Design the foot that joins a patrol robot's camera mast to its steel frame. z is up from the two steel pads it stands on, x rearward from the mast's axis.

- Pads: M6 threads at (±48, ±28).
- A frame plate surrounds the foot with a 134 mm opening.
- A plastic cover lies at z 14, with a 96 mm hole round the mast; nothing outside that hole may stand higher.
- Mast: aluminium tube, 80 mm outside, bored to 75 mm for the lowest 51 mm, its end at z 14. It has three 5.5 mm cross holes at z 25, 120° apart, one facing forward.
- Cables with plugs come down through the middle.
- Worst pushes at z 680: 170 N rearward or 100 N sideways. The mast must not rock, as it carries cameras.
- Quantity: 150 a year.

A wide flange for the screws and a long spigot for the tube make a round part, so it is turned from 6061 bar, with the screw seats counterbored on the mill.

The flange fills the height under the cover, 14 mm, and is 130 mm across, 2 mm clear of the plate all round. The M6 heads sink into counterbores 6.5 mm deep, so they stay under the cover. A 170 N push gives 170 × 0.68 = 116 N m; over 96 mm between screw rows that is 1200 N, or 600 N per screw. The sideways case comes to much the same.

The spigot is 50 mm high and 74.84 mm in diameter, which leaves a thin film for adhesive in the tube. Its wall is 7.4 mm, enough for the M5 threads behind the tube's cross holes. Stress at its root is only about 5 MPa: the length and wall are there for stiffness. The 60 mm bore passes cables and plugs.

The part in build123d (millimetres):

```python
"""Mast foot. Here z is counted from the ground: the top of the pads, z 0 in the brief, is at z 518."""

import math
from build123d import *

MAST_X = 141
WALL = 3  # formed ABS
DECK_Z = 535
NOSE_Z = 527
MAST_D = 80
CLEAR = {2.5: 2.9, 3: 3.4, 4: 4.5, 5: 5.5, 6: 6.6, 8: 9}  # clearance holes
DOWN = (Align.CENTER, Align.CENTER, Align.MAX)
SIDES = (-1, 1)  # left, right
BRIDGE_T = 5
BRIDGE_TOP = NOSE_Z - WALL
RAIL_TOP = BRIDGE_TOP - BRIDGE_T - 1  # top of the pads
BEARER_HOLE = (48, 28)
BEARERS_X = [MAST_X + way * BEARER_HOLE[0] for way in SIDES]
FOOT_D, FOOT_COUNTERBORE, FOOT_SPIGOT, FOOT_BORE, MAST_SCREW_Z = 130, (11, 6.5), 50, 60, 543
MAST_Z = (DECK_Z - WALL, 1022)
MAST_SEAT = 75  # both ends of the tube are bored for their spigots


def polar(r, degrees):
    return r * math.cos(math.radians(degrees)), r * math.sin(math.radians(degrees))


def bores(places, d, depth):
    """Holes that start at each place and run down its z axis."""
    with BuildPart() as holes:
        with Locations(*places):
            Cylinder(d / 2, depth, align=DOWN)
    return holes.part


def facing(at, way, x=None):
    """A place whose z axis points that way."""
    return Location(Plane(origin=at, z_dir=way, x_dir=x))


def radial(angles, r, z):
    """Places that look outward from the z axis, with y up."""
    return [facing((*polar(r, a), z), (*polar(1, a), 0), (*polar(1, a + 90), 0)) for a in angles]


def section(corners):
    """Half the section of a round piece from (radius, z) or (radius, z, chamfer) corners."""
    points = []
    for k, corner in enumerate(corners):
        here = Vector(*corner[:2])
        for i in (-1, 1) if len(corner) > 2 else (0,):
            points.append(here + (Vector(*corners[(k + i) % len(corners)][:2]) - here).normalized() * corner[2] if i else here)
    return Plane.XZ * Face(Wire.make_polygon(points))


BEARER_HOLES = [(x, side * BEARER_HOLE[1]) for x in BEARERS_X for side in SIDES]
MAST_SCREWS = radial((60, 180, 300), MAST_D / 2, MAST_SCREW_Z)
FOOT_SCREWS = [Pos(x - MAST_X, y, MAST_Z[0]) for x, y in BEARER_HOLES]

spigot, top = MAST_SEAT / 2 - 0.08, MAST_Z[0] + FOOT_SPIGOT
with BuildPart() as foot:
    revolve(section([(FOOT_BORE / 2, RAIL_TOP, 1), (FOOT_D / 2, RAIL_TOP, 0.5), (FOOT_D / 2, MAST_Z[0], 0.5), (spigot, MAST_Z[0]), (spigot, top, 1), (FOOT_BORE / 2, top, 1)]), Axis.Z)
    add(bores(FOOT_SCREWS, CLEAR[6], MAST_Z[0] - RAIL_TOP), mode=Mode.SUBTRACT)
    add(bores(FOOT_SCREWS, *FOOT_COUNTERBORE), mode=Mode.SUBTRACT)
    add(bores(MAST_SCREWS, 5, 14), mode=Mode.SUBTRACT)

result = foot.part
```
